A 50 g action camera is strapped to this small platform, which floats above a drone's deck on four soft rubber mounts. The mounts stand on a 30 mm square; each buttons through a 6 mm hole in sheet about 1.5 mm thick, with an 8.8 mm lip above and a 7.2 mm seat below. The strap is up to 10 mm wide, landings reach 3 g, and 1,000 platforms are needed a year.

At 3 g the camera weighs 1.5 N, so strength hardly matters. What counts is little mass and full support for the rubber.

The mounts' buttons suit 1.5 mm sheet, and phenolic laminate of that thickness is ample. It is routed flat, with no tooling.

The plate is an X. Each corner is an eye of 4.7 mm radius round a 6 mm hole, which carries the whole 8.8 mm lip. Between the eyes the sides are hollowed by arcs tangent to them, down to 9.5 mm from the centre. That removes sheet that carries nothing and leaves no sharp inner corner.

Two slots, 12 mm long and 11 mm apart, pass the strap under the middle of the plate, so the camera's weight falls evenly on the four mounts. Outside each slot 3.25 mm of sheet remains. A 5 mm hole marks the centre.

The model, in build123d:

```python
"""Camera plate."""

from build123d import *

PLATE_T = 1.5
STRAP_W = 1.5
DAMPER_SQUARE = 30
CAMERA_EYE_R, CAMERA_WAIST, CAMERA_HOLE = 4.7, 9.5, 5
CAMERA_SLOT_X, CAMERA_SLOT_L = 5.5, 12
DAMPER_HOLE = 6

reach, rise = DAMPER_SQUARE / 2, DAMPER_SQUARE / 2 - CAMERA_WAIST
scallop = (reach**2 + rise**2 - CAMERA_EYE_R**2) / (2 * (rise + CAMERA_EYE_R))  # tangent to both eyes
with BuildPart() as part:
    with BuildSketch():
        Polygon([Vector(*at).rotate(Axis.Z, 90 * k) for k in range(4) for at in ((CAMERA_WAIST + scallop, 0), (reach, reach))], align=None)
        with GridLocations(DAMPER_SQUARE, DAMPER_SQUARE, 2, 2):
            Circle(CAMERA_EYE_R)
        with PolarLocations(CAMERA_WAIST + scallop, 4):
            Circle(scallop, mode=Mode.SUBTRACT)
    extrude(amount=PLATE_T)
    with BuildSketch():
        with GridLocations(2 * CAMERA_SLOT_X, 0, 2, 1):
            SlotOverall(CAMERA_SLOT_L, STRAP_W, rotation=90)
    extrude(amount=PLATE_T, mode=Mode.SUBTRACT)
    Hole(CAMERA_HOLE / 2)
    with GridLocations(DAMPER_SQUARE, DAMPER_SQUARE, 2, 2):
        Hole(DAMPER_HOLE / 2)

result = part.part
```
